On the left side of a tracked snow vehicle, the outer plate of the track frame has a round cut-out of 57 mm radius about the drive sprocket. Please design the cover that closes the view and the reach to the sprocket's hub from outside and from above.

Take the sprocket's axis and the track's middle plane as datum, in mm. The frame plate's inner face lies 33.5 outboard, and M4 screws come through it at 60 ahead and 9 below, and at 39 ahead and 49.5 below. The frame's top line passes 60 ahead and 2 above, and rises rearward at 18 degrees. A bridge between the frame's plates lies against the same inner face from 69 ahead forward, and its deck reaches back to 61 ahead along the top line.

Inside, the sprocket's end screw reaches 16 outboard, and the track's guide horns 14.7. The links wrap round the rear of the sprocket with their inner faces 33 from the axis, so the cover has to stay within them. Snow packs in here. 250 a year.

The track leaves no way to hold the cover from behind, so it hangs forward on the two screws and reaches back over the hub as a free plate. That calls for something light and stiff: 1.52 mm 5052 aluminium, cut by laser, with one bend, and powder coated.

The face lies against the inside of the frame plate. Behind the axis its corners are at most 27 mm from it, which leaves about 6 mm to the links. It ends there, and doesn't try to hide the teeth.

Along the top, a lip is bent inward on the 18 degree line. It closes the gap between the horns and the plate from above, ahead of the hub and over it, and stiffens the free end. At 16 mm deep its edge lies 17.5 from the middle plane, almost 3 mm outside the horns; a deeper one would soon touch them.

The lip and the plate's top edge run straight on past the axis, the lip to 9 behind it, as the hub's radius is 8.5. A lip that ended 8 ahead of the axis would miss the hub itself, and over it a gap of 14 mm between the plate's top edge and the links would stay open to the eye and to a finger. The lip's rear corner lies 26 from the axis, about 7 inside the links. Over the axis the lip is 21.7 up, so the 11 left between it and the links leads in level, 13 above the hub.

The two holes take clinch nuts, so the screws go in from outside with one tool.

The model, in CadQuery:

```python
"""Left sprocket cover. x runs to the vehicle's right, y forward and z up. The sprocket's axis lies at y = -289, z = 140;
x = 0 is the face that lies against the frame plate, 33.5 outboard of the track's middle plane."""

import math
import cadquery as cq

SKIN = 1.52
M4_CLINCH = 5.4
SKIRT_TOP = 105.5
SKIRT_KINK_Y = -117.5
SKIRT_RISE = 18
COVER_SCREWS = [(-229, 131), (-250, 90.5)]

BEND = 2 * SKIN  # outer radius of the bend
LIP = 16
SIN, COS = math.sin(math.radians(SKIRT_RISE)), math.cos(math.radians(SKIRT_RISE))


def tan(degrees):
    return math.tan(math.radians(degrees))


def rise(y):
    """Height of the track frame's rising rear end."""
    return SKIRT_TOP + (SKIRT_KINK_Y - y) * tan(SKIRT_RISE)


# the flat face stops where the bend begins
top = [(y - BEND * SIN, rise(y) + 0.5 - BEND * COS) for y in (-229, -300)]
face = [*top, (-311, 151), (-310, 123), (-258, 85), (-242, 82), (-222, 118), (-222, 136)]
cover = (
    cq.Workplane("YZ")
    .polyline(face).close()
    .pushPoints(COVER_SCREWS).circle(M4_CLINCH / 2)
    .extrude(SKIN)
)

# the lip and its bend, drawn square to the rising edge; the lip ends 9 behind the axis, past the hub
across = cq.Plane(origin=(0, -231, rise(-231) + 0.5), xDir=(1, 0, 0), normal=(0, -COS, SIN))
inner = BEND - SKIN
mid = math.sqrt(0.5)
lip = (
    cq.Workplane(across)
    .moveTo(0, -BEND)
    .threePointArc((BEND - BEND * mid, -BEND + BEND * mid), (BEND, 0))
    .lineTo(LIP, 0)
    .lineTo(LIP, -SKIN)
    .lineTo(BEND, -SKIN)
    .threePointArc((BEND - inner * mid, -BEND + inner * mid), (SKIN, -BEND))
    .close()
    .extrude((298 - 231) / COS)
)

result = cover.union(lip)
```
